On the side of a robot's elbow is a window through which a fitter guides a drive belt onto its pulley and measures its tension. Something has to close it the rest of the time.

- The window is 37 by 80 mm, in a machined face of 56 by 128 mm with 13 mm corners. Take the centre of that face as datum; the window is centred on it within 0.5 mm.
- Four M5 threads stand at x = ±13, y = ±53.
- It keeps out fingers and grinding dust, and takes a knock from a tool. It carries no other load.
- It comes off at every belt check, with one ordinary key.
- Outside there is free room. We need 300 a year.

Nothing here asks for more than a flat plate. I make it 52 by 124 mm with 12 mm corners, which leaves a border of about 2 mm on the machined face, so no edge overhangs to be caught. It laps the window by 7 mm at the sides and 22 mm at the ends, where the screws are.

Steel 3 mm thick stays flat between screws 106 mm apart and shrugs off a dropped spanner. Thinner sheet could bow between them and let dust in along the side. Four 5.5 mm holes take M5 screws.

It is laser-cut from sheet, tumbled to take off the sharp edge, and painted. There is no gasket: plate lies on machined face, which leaves nothing to lose at a belt check. Whether that keeps out fine grinding dust is to be tested.

The part in build123d (millimetres):

```python
"""Belt cover."""

import math
from typing import NamedTuple
from build123d import *

SCREWS = {
    3: (0.5, 3.4, 6.5, 5.5, 2.5), 4: (0.7, 4.5, 8, 7, 3), 5: (0.8, 5.5, 10, 8.5, 4), 6: (1, 6.6, 11, 10, 5),
    8: (1.25, 9, 14, 13, 6), 10: (1.5, 11, 17.5, 16, 8), 12: (1.75, 13.5, 20, 18, 10), 16: (2, 17.5, 26, 24, 14),
}
REAM_STOCK, REAM_RUN = 0.2, 0.6


class Holes(NamedTuple):
    """Holes at `spots` of `at`, along its -z. kind: drill, tap, ream, sink for a flat floor, or way for a long twist drill.
    fine: the pitch of a thread that isn't coarse."""
    at: Plane
    spots: list
    d: float
    depth: float
    kind: str = "drill"
    through: bool = False
    fine: float = 0

    def on(self, frame):
        return self._replace(at=Plane(Location(frame) * self.at.location))

    @property
    def pitch(self):
        return self.fine or SCREWS.get(self.d, (0,))[0]

    @property
    def pilot(self):
        """The drill that goes first: its diameter and depth."""
        less, deeper = {"tap": (self.pitch, 3 * self.pitch), "ream": (REAM_STOCK, REAM_RUN)}.get(self.kind, (0, 0))
        return round(self.d - less + 0.001, 1) if less else self.d, self.depth + (0 if self.through else deeper)


class Bolts(NamedTuple):
    """Screws at `spots` of the joint face `at`. Their heads bear `grip` above it, in counterbores `sunk` deep.
    wall: the thickness of the tapped piece, where the thread runs right through it."""
    at: Plane
    spots: list
    size: int
    length: float
    grip: float
    sunk: float = 0
    wall: float = 0

    def on(self, frame):
        return self._replace(at=Plane(Location(frame) * self.at.location))

    @property
    def tapped(self):
        depth = self.wall or math.ceil(self.length - self.grip + 1.5 * SCREWS[self.size][0])
        return Holes(self.at, self.spots, self.size, depth, "tap", bool(self.wall))

    @property
    def cleared(self):
        return Holes(self.at.offset(self.grip + self.sunk), self.spots, SCREWS[self.size][1], self.grip + self.sunk, through=True)

    @property
    def sinks(self):
        return Holes(self.at.offset(self.grip + self.sunk), self.spots, SCREWS[self.size][2], self.sunk, "sink")

    @property
    def places(self):
        return [self.at.location * Pos(x, y, self.grip) for x, y in self.spots]


def grid(dx, dy, x=0, y=0):
    return [(x + sx * dx / 2, y + sy * dy / 2) for sx, sy in ((1, 1), (-1, 1), (-1, -1), (1, -1))]


def frame(x0, x1, y0, y1, radius=0):
    return [(x0, y0, radius), (x1, y0, radius), (x1, y1, radius), (x0, y1, radius)]


def oblong(width, height, radius=0, x=0, y=0):
    return frame(x - width / 2, x + width / 2, y - height / 2, y + height / 2, radius)


def up(z, x=0, y=0):
    return Plane((x, y, z), (1, 0, 0), (0, 0, 1))


BELT_COVER, BELT_COVER_T = (52, 124), 3
BELT_COVER_BOLTS = Bolts(up(0), grid(26, 106), 5, 10, BELT_COVER_T)


def segments(corners):
    """A closed outline through (x, y) or (x, y, radius), as lines (a, b) and arcs (a, middle, b)."""
    points, bends = [Vector(c[0], c[1]) for c in corners], []
    for k, p in enumerate(points):
        radius = corners[k][2] if len(corners[k]) > 2 else 0
        if not radius:
            bends.append((p,))
            continue
        a, b = (points[k - 1] - p).normalized(), (points[(k + 1) % len(points)] - p).normalized()
        half = math.acos(max(-1, min(1, a.dot(b)))) / 2
        leg = radius / math.tan(half)
        bends.append((p + a * leg, p + (a + b).normalized() * (radius / math.sin(half) - radius), p + b * leg))
    out = []
    for bend, following in zip(bends, bends[1:] + bends[:1]):
        out += [bend] * (len(bend) > 1) + [(bend[-1], following[0])] * ((bend[-1] - following[0]).length > 1e-6)
    return out


def outline(corners, at=Plane.XY):
    edges = [(Edge.make_line if len(s) == 2 else Edge.make_three_point_arc)(*s) for s in segments(corners)]
    return at * Face(Wire(edges))


def blank(corners, thickness, holes=(), windows=(), z=0):
    """A flat piece with round holes (x, y, d) and windows."""
    with BuildPart() as part:
        with BuildSketch(up(z)):
            add(outline(corners))
            for x, y, d in holes:
                with Locations((x, y)):
                    Circle(d / 2, mode=Mode.SUBTRACT)
            for window in windows:
                add(outline(window), mode=Mode.SUBTRACT)
        extrude(amount=thickness, dir=(0, 0, 1))
    return part.part


def clear(bolts):
    return [(x, y, SCREWS[bolts.size][1]) for x, y in bolts.spots]


def belt_cover_flat():
    return oblong(*BELT_COVER, 12), BELT_COVER_T, clear(BELT_COVER_BOLTS), []


result = blank(*belt_cover_flat())
```
